The main circuit board of a teaching robot sits in a two-part case on its back. This is the front part. Datum: the seam between the parts, the centre plane, and the case's lower edge; z up.

- The rear part meets it on an outline 39.4 wide and 34.5 high.
- The board is 1.0 thick, 36.4 × 31.5, and its rear face lies in the seam, against the other part. Components on its front need 3.5 mm.
- Pupils should see those components.
- M2 bolts clamp both parts and four mounting strips at x ±17.5, z 13.5 and 27.5. The board is cut away there.
- A strip on each side is held by two 2 mm thread-forming screws at z 20.5, one in each part; this part's is 3.3 ahead of the seam.
- The strips carry whatever the owner adds, and the 0.62 kg robot falls now and then.
- Quantity: 3,000 a year.

Pupils look at the board through this part, so it is clear polycarbonate, which also takes knocks and screw threads. Injection moulding gives it smooth faces.

The shell is 6.4 mm deep with a wall of 1.3 mm. From the board's front to the inner face 4.1 mm remain, enough for the components. Four small ledges at the upper and lower edges end 1.0 mm short of the seam. They press the board against the other part, so it needs no screws.

On each side three posts stand against the wall. Two surround the bolts and carry their clamping force straight through, so the thin face does not bend. The middle one gives the side screw a 1.6 mm pilot. Two slides form these side holes; all else draws toward the seam with 0.6° of draft. The outer edges are rounded by 0.6 mm.

CAD program (CadQuery, mm):

```python
"""Controller front, in the robot's coordinates: x from the centre plane, y backward, z up. The seam lies at y 45.3, the case's lower edge at z 31.5."""

import cadquery as cq

DRAFT = 0.6
PITCH = 7
FLANGE = 1.2
PILOT = 1.6  # for 2 mm thread-forming screws
DEPTH = 28
POST_HOLE = 2.1
BAR_BACK = 11.1
BAR_T = 3.9
REACH = BAR_BACK + BAR_T + FLANGE
SIDE_ROTOR_FACE = 35.5
STAND_OFF = REACH + SIDE_ROTOR_FACE - DEPTH
HEEL = STAND_OFF + DEPTH  # rear face of the case's other part, summed from sizes elsewhere in the robot; the seam lies midway between it and BOX_FRONT
BOX_HALF, BOX_Z, BOX_TOP, BOX_FRONT, BOX_WALL = 19.7, 31.5, 66, 38.9, 1.3
BOX_MID = (BOX_FRONT + HEEL) / 2
STRIP_X, STRIP_Z = 2.5 * PITCH, 48.5
BOX_BOLTS = [(x * STRIP_X, STRIP_Z + k * PITCH) for x in (-1, 1) for k in (-0.5, 1.5)]
SIDE_SCREW_Y = 3.3
SIDE_SCREW_Z = STRIP_Z + PITCH / 2
MAIN_T = 1
LEDGES = [(5.4, BOX_Z), (14.2, BOX_TOP)]


def box_outline(inset=0):
    return (
        cq.Sketch()
        .rect(2 * (BOX_HALF - inset), BOX_TOP - BOX_Z - 2 * inset)
        .vertices()
        .fillet(max(2 - inset, 0.6))
    )


def box_posts():
    """One post on each side takes the lower bolt, one the side screw, one the upper bolt."""
    low, high = BOX_BOLTS[0][1], BOX_BOLTS[1][1]
    inner, outer = STRIP_X - 2, BOX_HALF + 3
    places = [(z, side * (inner + outer) / 2) for side in (-1, 1) for z in (low, SIDE_SCREW_Z, high)]
    return cq.Sketch().push(places).rect(4, outer - inner).reset().vertices().fillet(1)


depth = BOX_MID - BOX_FRONT
seam = cq.Workplane("XZ", origin=(0, BOX_MID, (BOX_Z + BOX_TOP) / 2))  # faces forward
front = cq.Workplane("ZX", origin=(0, BOX_FRONT, 0))  # faces backward; its own axes are z, x

half = (
    seam.placeSketch(box_outline())
    .extrude(depth, taper=DRAFT)
    .faces("<Y")
    .edges()
    .fillet(0.6)
)

posts = front.placeSketch(box_posts()).extrude(depth, taper=DRAFT)
ledges = (
    front.pushPoints([(z, side * x) for side in (-1, 1) for x, z in LEDGES])
    .rect(5.6, 1.2)
    .extrude(depth - MAIN_T, taper=DRAFT)
)
cavity = (
    seam.placeSketch(box_outline(BOX_WALL))
    .extrude(depth - BOX_WALL, taper=DRAFT)
    .cut(posts)
    .cut(ledges)
)

bolt_holes = (
    front.pushPoints([(z, x) for x, z in BOX_BOLTS])
    .circle(POST_HOLE / 2)
    .extrude(depth, taper=-DRAFT)
)
side_holes = (
    cq.Workplane("YZ")
    .center(BOX_MID - SIDE_SCREW_Y, SIDE_SCREW_Z)
    .circle(PILOT / 2)
    .extrude(BOX_HALF, both=True)
)

result = half.cut(cavity).cut(bolt_holes).cut(side_holes)
```
